A flat servo drives each control surface of a drone from inside the foam wing. It needs a seat that screws can hold in, since foam cannot, and it must be replaceable. Datum: midway between the servo's two screw holes, on its lower face.

- Servo: 30 mm long between its lugs, 10 mm thick. Lugs 1.5 mm thick at mid-height, holes 36 mm apart.
- The output face lies 14 mm to one side. The arm swings beyond it and must stay free.
- Screws: two thread-forming 2.2 × 6.5 mm.
- Pocket in the foam, flat floor: 23.7 mm ahead, 24.7 mm behind, 19.6 mm to the side away from the arm.
- Load: up to 103 N when the servo stalls, parallel to the line of the holes and 22.6 mm from it on the arm's side.
- Sun-warmed wing, air up to 40 °C.
- 400 a year.

The 103 N has to spread into soft foam, so the seat is first of all a glue face. A base of 24 × 43 mm, with a 14 × 20 mm window to save mass, leaves about 745 mm² and 0.14 MPa on average. The pull passes 22.6 mm to the side, though, and its twist of 2.3 N m raises this to about 0.37 MPa at the corners. With a margin of two, the foam needs a shear strength of 0.75 MPa when warm. At 24 mm wide it stays 2 mm inside the servo's output face and clear of the arm.

Two blocks rise 4.25 mm from the base, just to the underside of the lugs, so the servo rests on the base and on the blocks together. They stand 30.4 mm apart. A pushed servo meets a block after 0.2 mm, and its screws do not carry the load alone. The screws, 36 mm apart, also hold the servo against the twist, with about 65 N each across the blocks. With the 103 N that is 122 N on one block of 14 × 6.2 mm, which makes the shear about 1.4 MPa.

The 1.8 mm pilot holes run through block and base, 5.45 mm deep for the 5 mm of screw below the lug. I print it in ASA for the heat, flat on its base and without supports.

The model, in CadQuery:

```python
"""Servo frame. It lies on the pocket's floor."""

import cadquery as cq

PLAY = 0.2  # between the servo and each block
SERVO = (30, 10, 30)
SERVO_LUG = 1.5
SERVO_HOLES = 36
PILOT_D = 1.8

base, cheek = 1.2, 6.4

window = cq.Workplane("XY").rect(14, 20).extrude(-base).edges("|Z").fillet(3)
blocks = (
    cq.Workplane("XY")
    .rarray(1, SERVO[2] + PLAY + cheek, 1, 2)
    .rect(14, cheek - PLAY)
    .extrude((SERVO[1] - SERVO_LUG) / 2)
    .edges("|Z")
    .fillet(1.5)
    .faces(">Z")
    .edges()
    .chamfer(0.4)
)
frame = (
    cq.Workplane("XY")
    .rect(24, SERVO[2] + PLAY + 2 * cheek)
    .extrude(-base)
    .edges("|Z")
    .fillet(4)
    .cut(window)
    .union(blocks)
    .faces(">Z")
    .workplane(origin=(0, 0, 0))
    .rarray(1, SERVO_HOLES, 1, 2)
    .hole(PILOT_D)
)

result = frame
```
